In a survey multicopter's rotor motor, this fixed part holds the stator and the shaft's bearings above the arm. Heights are from its base, on the rotor axis. It stands on a 3 mm plate drilled for four M4 screws on a 40 mm circle, which come from below. The stator's bore is 22 mm and its 14 mm stack starts at 52 mm. Two bearings, 10 × 19 × 5 mm, carry the shaft: one flush with the base, the other with its top at 70 mm. The rotating bell begins at 71 mm. A speed controller beside the part is 36 mm high and comes within 30 mm of the axis. The rotor pulls up with 60 N and the stator reacts 2.5 N m at most. Both bearings must run true to each other and to the stator. 360 a year, outdoors.

Stator and bearings must share one axis, so everything that locates them is turned on one piece of 6061-T6 bar, in two set-ups.

It is a 70 mm column on a 48 mm flange. The 5 mm flange is tapped M4 for the screws from below, and four 9 mm holes in it save about 3 g. Bearing seats of 18.99 mm at each end give a light press fit. The bore between them is 17.5 mm, which leaves shoulders for the outer rings.

The stator is bonded on a 21.96 mm land and rests on a shoulder at 52 mm, clear of the controller. There the wall is only 1.5 mm over the upper bearing: a 22 mm stator bore and a 19 mm bearing leave no more.

Lower down the column is waisted to 20.8 mm, with a 1.65 mm wall. At 2.5 N m the shear stress there is 2.8 MPa, so the waist can save weight.

The part in CadQuery (millimetres):

```python
"""Motor carrier."""

import cadquery as cq

MOTOR_PCD = 40
CARRIER_LENGTH = 70
CARRIER_FLANGE = 5
STATOR_BORE = 22
STATOR_Z = 52
CARRIER_WAIST, CARRIER_HOLE, CARRIER_HOLE_PCD = ((11.6, 48), (10.4, 44.5), (10.4, 15.5), (11.6, 12)), 9, 35
ROTOR_BEARING, BEARING_PRESS = (10, 19, 5, 12.9), 0.01  # 6800 C3: bore, outside, width, inner ring; the seats are M6


def turned(profile):
    """Revolves (radius, height) points about the plane's normal."""
    return cq.Workplane("XZ").polyline(profile).close().revolve(360, (0, 0, 0), (0, 1, 0))


SEAT_R = (ROTOR_BEARING[1] - BEARING_PRESS) / 2
CARRIER = [(SEAT_R + 0.3, 0), (23.5, 0), (24, 0.5), (24, CARRIER_FLANGE), (11.6, CARRIER_FLANGE), (11.6, STATOR_Z), (STATOR_BORE / 2 - 0.02, STATOR_Z),
           (STATOR_BORE / 2 - 0.02, CARRIER_LENGTH - 0.4), (STATOR_BORE / 2 - 0.42, CARRIER_LENGTH), (SEAT_R + 0.3, CARRIER_LENGTH), (SEAT_R, CARRIER_LENGTH - 0.3),
           (SEAT_R, CARRIER_LENGTH - ROTOR_BEARING[2]), (8.75, CARRIER_LENGTH - ROTOR_BEARING[2]), (8.75, ROTOR_BEARING[2]), (SEAT_R, ROTOR_BEARING[2]), (SEAT_R, 0.3)]

screw_holes = cq.Workplane("XY").polarArray(MOTOR_PCD / 2, 45, 360, 4).circle(4 / 2).extrude(CARRIER_FLANGE)
carrier_holes = cq.Workplane("XY").polarArray(CARRIER_HOLE_PCD / 2, 0, 360, 4).circle(CARRIER_HOLE / 2).extrude(CARRIER_FLANGE)

carrier = (
    turned(CARRIER)
    .cut(turned(CARRIER_WAIST))
    .cut(screw_holes)
    .cut(carrier_holes)
)

result = carrier
```
